A roller door's coil turns behind the lintel and has to be guarded from below and behind. Two pieces do this, one each side of the middle, joined there by an outside strap.

All sizes are from the shaft's axis.

- The coil reaches 136 mm, and its middle sags 9 mm.
- The end plates' inner faces are 4,400 mm apart.
- Brackets with M5 threads stand 20 mm in from each plate. One faces down at 149 mm below, 76 mm in front. Two face back at 149 mm behind, 73 mm below and 125 mm above.
- A fixed stay holds the middle at the upper rear point.
- Rollers pass 98 mm in front. The door's posts have their backs 96 mm in front, over the last 25 mm before each plate.
- At the motor's end, a cable, two adjusters and a crank eye come down 15 mm from the plate, between 50 mm in front and 51 mm behind. Lower down, the eye widens to a loop that reaches 63 mm behind. It is in place before the guard, which goes on over it from below.
- Indoor air, some damp. 8,000 pieces a year.

The guard is a long, light trough with one section throughout, so it is punched flat and roll-formed from 1 mm aluminium 3003-H14. The bends have a 2 mm inside radius.

The bottom and back panels lie on the bracket faces, 149 mm from the axis. That clears the coil by 13 mm, and by 4 mm if the full sag is added. A sloping panel takes 60 mm off the corner between them. A 12 mm lip stiffens each long edge; the front one stands about 94 mm from the axis, clear of the rollers and, by 1.5 mm, of the posts.

Each piece is 2,192 mm long, which leaves 4 mm at the end plate and 8 mm in the middle. Three 6.6 mm holes at each end match the brackets at the plate and take the strap at the middle.

A notch 24 mm deep and 122 mm wide lets the cable, adjusters and eye through. The same piece serves both halves: on the other side the notch falls at the middle, where the strap can cover it.

The model, in FreeCAD:

```python
"""Hood."""

import math

import FreeCAD as App
import Part
from FreeCAD import Vector

OPENING = 4200
GUIDE_W = 75
GUIDE_D = 34
POST = 60
POST_X = OPENING / 2 + GUIDE_W  # the post's inner face
PLATE_X = POST_X + 25
HOOD, HOOD_T, HOOD_R, HOOD_CORNER, HOOD_LIP = 150, 1, 2, 60, 12  # guards the coil from below and behind; HOOD is from the shaft's axis
HOOD_L = PLATE_X - 8
HOOD_Y = POST + 2
NOTCH_X, NOTCH_Y = HOOD_L / 2 - 24, (100, 222)  # for cable, limit adjusters and eye
BRACKET_HOLE = 20
WALL = 1.3  # the extruded, double-walled kind of slat
CREST = 13.4
POCKET = 4.2
HEEL = POCKET + WALL  # the slat's back
HANG_Y = (GUIDE_D + CREST - HEEL) / 2  # line of the joints
SHAFT_Y = HANG_Y + 135
M6_CLEAR = 6.6
SKIN = HOOD - HOOD_T / 2
FRONT = HOOD_Y - SHAFT_Y - HOOD_T / 2  # outside of the front lip
INSIDE = HOOD - HOOD_T
MITRE = HOOD_T / 2 * math.tan(math.radians(22.5))  # shift of the slope's corners from the sheet's middle

# the sheet's two skins, from the front lip to the rear one
OUTER = [(FRONT, HOOD_LIP - SKIN), (FRONT, -HOOD), (SKIN - HOOD_CORNER + MITRE, -HOOD),
         (HOOD, HOOD_CORNER - SKIN - MITRE), (HOOD, INSIDE), (SKIN + HOOD_LIP, INSIDE)]
INNER = [(FRONT + HOOD_T, HOOD_LIP - SKIN), (FRONT + HOOD_T, -INSIDE), (SKIN - HOOD_CORNER - MITRE, -INSIDE),
         (INSIDE, HOOD_CORNER - SKIN + MITRE), (INSIDE, HOOD), (SKIN + HOOD_LIP, HOOD)]

# the rear lip bends the other way
TIGHT_BENDS = INNER[1:4] + [OUTER[4]]
WIDE_BENDS = OUTER[1:4] + [INNER[4]]

HOLE_X = PLATE_X / 2 - BRACKET_HOLE
BOTTOM_SEAT_Y = HOOD_Y + 18 - SHAFT_Y
BACK_SEATS_Z = (-73, 125)


def edges_through(shape, points):
    return [edge for edge in shape.Edges
            if any(edge.CenterOfMass.distanceToPoint(Vector(0, y, z)) < 0.01 for y, z in points)]


outline = [Vector(-HOOD_L / 2, y, z) for y, z in OUTER + INNER[::-1]]
hood = Part.Face(Part.makePolygon(outline + outline[:1])).extrude(Vector(HOOD_L, 0, 0))
hood = hood.makeFillet(HOOD_R, edges_through(hood, TIGHT_BENDS))
hood = hood.makeFillet(HOOD_R + HOOD_T, edges_through(hood, WIDE_BENDS))

bottom_holes = [
    Part.makeCylinder(M6_CLEAR / 2, 6 * HOOD_T, Vector(side * HOLE_X, BOTTOM_SEAT_Y, -INSIDE - 3 * HOOD_T))
    for side in (-1, 1)
]
back_holes = [
    Part.makeCylinder(M6_CLEAR / 2, 6 * HOOD_T, Vector(side * HOLE_X, INSIDE - 3 * HOOD_T, z), Vector(0, 1, 0))
    for side in (-1, 1) for z in BACK_SEATS_Z
]
notch = Part.makeBox(40, NOTCH_Y[1] - NOTCH_Y[0], HOOD_T, Vector(NOTCH_X, NOTCH_Y[0] - SHAFT_Y, -HOOD))
upright = [edge for edge in notch.Edges
           if abs(edge.Vertexes[0].Z - edge.Vertexes[1].Z) > HOOD_T / 2]
notch = notch.makeFillet(5, upright)

result = hood.cut(bottom_holes + back_holes + [notch])
Part.show(result)
```
